In a robot's hip and knee drives, the leg link is screwed to an output flange, and this part passes the screws' clamping force on to the output bearing's inner ring. Heights run outward from that ring's front face.

- Flange: 49.98 diameter, runs through the bearing and on outward.
- Inner ring: 8 wide, stands against a shoulder of the flange; face from 50 to 57.9 diameter, with a 0.3 chamfer at the bore.
- Outer ring: starts at 58.1 diameter and must not be touched.
- Link: aluminium, at its thinnest 6 thick over the flange; its flat face lies at height 6.2 when it rests on the flange.
- Six M4 screws on a 38 circle pull the link in, with about 4 kN each.
- Everything but the outer ring turns together.
- Yearly need: 600.

Length is what matters. The spacer is turned 6.5 long, and each one is then faced to the gap measured on its own flange, bearing and link, plus 0.04. So the link meets it first and presses it on the bearing's inner ring. It would shorten by less than 0.01 mm under the screws' full 24 kN. But the screws pull inside it, and the link bends: at about 5 kN the thinnest link's middle has come down the 0.04 mm to the flange, which takes a share from there on. The inner ring keeps at least those 5 kN, so it stays clamped.

One fixed length wouldn't do. A bearing of full width leaves a gap of 6.2 and needs a spacer of 6.24. But rings of this bore may be 0.12 narrower, which opens the gap to 6.32 and would leave that spacer loose by 0.08, with the inner ring unclamped. The narrowest ring needs 6.36, so a length of 6.5 keeps 0.14 in hand for errors in the flange and the link. The model shows the spacer before it is faced.

The 50.04 bore slides over the flange. The outside is 54, nearly 2 mm in radius short of the ring's edge, so it can't reach the outer ring. Past the chamfer, the contact is 279 mm², so even the full 24 kN gives 86 MPa. Aluminium 7075 bears that easily. It is a plain ring, turned from bar.

CAD program (OpenSCAD, mm):

```openscad
// Large spacer. The inner ring's front face, the brief's height 0, lies at z = -1.2.

$fn = 192;

proud = 6;
bearing = [50, 66, 8];

LIP = 1.2;      // in front of the output bearing
PILOT = 1;      // the flange enters its link this far
FIT = 0.04;     // play of a pilot
NIP = 0.04;     // once faced, the spacer is this much too long, so that the link clamps the inner ring
FACING = 0.26;  // left on the spacer, which is faced at assembly to its own measured gap plus the nip

// The link clamps the output bearing's inner ring through it.
module spacer_profile() {
    bore = (bearing[0] + FIT) / 2;
    r = bearing[0] / 2 + 2;
    face = proud - PILOT + NIP + FACING;
    polygon([[bore, -LIP], [r, -LIP], [r, face], [bore, face]]);
}

rotate_extrude() spacer_profile();
```
